- **Job:** weight that keeps a ship's compass bowl level, and lower half of its expansion chamber.
- **Datum:** its top joint face; the bowl's swing axis is 42 mm above.
- **Righting moment:** at least 350 kg·mm about that axis, from 7 kg at most.
- **Above:** a floor disc 221 mm across. Twelve M4 × 16 screws go up into the bowl at radius 106, heads 7 mm across; six M3 screws come down from the disc between them. The bowl's skirt, 222 mm bore, reaches 4 mm down.
- **Inside:** a rubber diaphragm 203 mm across, its rim to be squeezed to 1.6 mm. Its plate, 148 mm across, rests 13.7 mm down and moves 5.8 mm each way on a spring 32 mm across and 24 mm long. Air must escape freely. An M3 screw from below holds the plate during assembly.
- **Room:** within 128 mm of the axis's centre, as it swings through the gimbal ring, 257 mm bore.
- Non-magnetic, salt air. 300 a year.

Weight is worth most when it lies deep, so the metal goes into a solid base. A disc 22 mm thick with a mean radius of 96 mm holds π × 9.6² × 2.2 = 637 cm³, or 5.4 kg of brass, about 72 mm below the axis. With the rim and flange, less the holes, the casting comes to about 6 kg and 420 kg·mm.

It is sand cast in brass CC754S, then turned, drilled and painted. The hollow's sloping wall draws easily from the sand. A recess 1.6 mm deep sets the squeeze on the diaphragm's rim. The floor of the hollow lies 19.5 mm down, which lets the plate sink 5.8 mm. A well 34 mm across takes the spring and leaves 3.8 mm of base.

Four 3.4 mm vents pass through the base. Three sit at radius 80, beside the plate, where it cannot cover them; the middle one also admits the assembly screw. The 6 mm flange stands out far enough for the M4 heads to clear the side.

The model, in CadQuery:

```python
"""Ballast. Z = 0 is its underside; the top joint face is at z = 41.5. Its solid base keeps the bowl level. The hollow for the diaphragm is vented through the spring's well and beside the plate."""

import cadquery as cq

M3 = 3
M4 = 4
CLEAR = {M3: 3.4, M4: 4.5}
PLATE = 3.04
FLOOR_Z = -39
GASKET_T = 2
GASKET_SQUEEZED = 1.6
DIAPHRAGM_ROOM_R = 102.3
DIAPHRAGM_DEPTH = 10
BACKING_T = 1.9
COIL_FITTED = 24
WELL_D = 34
BALLAST_H, BALLAST_R, BALLAST_FLANGE, BALLAST_T = 41.5, 110.5, 6, 22
BALLAST_BASE_R, BALLAST_SIDE_R, BALLAST_KNEE, VENT_R = 82, 101.5, (100, 11), 80
HOLLOW_BASE_R, HOLLOW_R = 90, 96.5
AXIS_Z = BALLAST_H + PLATE - FLOOR_Z
DIAPHRAGM_Z = FLOOR_Z - PLATE + (GASKET_T - GASKET_SQUEEZED) / 2
BACKING_Z = DIAPHRAGM_Z - DIAPHRAGM_DEPTH - GASKET_T - BACKING_T
WELL_Z = AXIS_Z + BACKING_Z - COIL_FITTED

under = BALLAST_H - BALLAST_FLANGE
outside = [(0, 0), (BALLAST_BASE_R, 0), BALLAST_KNEE, (BALLAST_SIDE_R, under - 3)]
flange = [(BALLAST_SIDE_R, under), (BALLAST_R, under), (BALLAST_R, BALLAST_H)]
hollow = [(HOLLOW_R, BALLAST_H), (HOLLOW_BASE_R, BALLAST_T), (0, BALLAST_T)]

part = (
    cq.Workplane("XZ")
    .polyline(outside + flange + hollow)
    .close()
    .revolve(360, (0, 0), (0, 1))
    .edges(cq.selectors.NearestToPointSelector((0, 0, BALLAST_KNEE[1])))
    .fillet(15)
    .edges(cq.selectors.NearestToPointSelector((0, 0, BALLAST_T)))
    .fillet(6)
)

gasket_seat = (
    cq.Workplane("XY", origin=(0, 0, BALLAST_H))
    .circle(DIAPHRAGM_ROOM_R)
    .extrude(-GASKET_SQUEEZED)
)
floor_holes = (
    cq.Workplane("XY", origin=(0, 0, under))
    .polarArray(106, 15, 360, 12)
    .circle(CLEAR[M4] / 2)
    .extrude(BALLAST_FLANGE)
)
rim_holes = (
    cq.Workplane("XY", origin=(0, 0, under))
    .polarArray(106, 30, 360, 6)
    .circle(M3 / 2)
    .extrude(BALLAST_FLANGE)
)
well = (
    cq.Workplane("XY", origin=(0, 0, WELL_Z))
    .circle(WELL_D / 2)
    .extrude(BALLAST_T - WELL_Z)
)
well_vent = cq.Workplane("XY").circle(CLEAR[M3] / 2).extrude(BALLAST_T)
side_vents = (
    cq.Workplane("XY")
    .polarArray(VENT_R, 60, 360, 3)
    .circle(CLEAR[M3] / 2)
    .extrude(BALLAST_T)
)

result = (
    part.cut(gasket_seat)
    .cut(floor_holes)
    .cut(rim_holes)
    .cut(well)
    .cut(well_vent)
    .cut(side_vents)
)
```
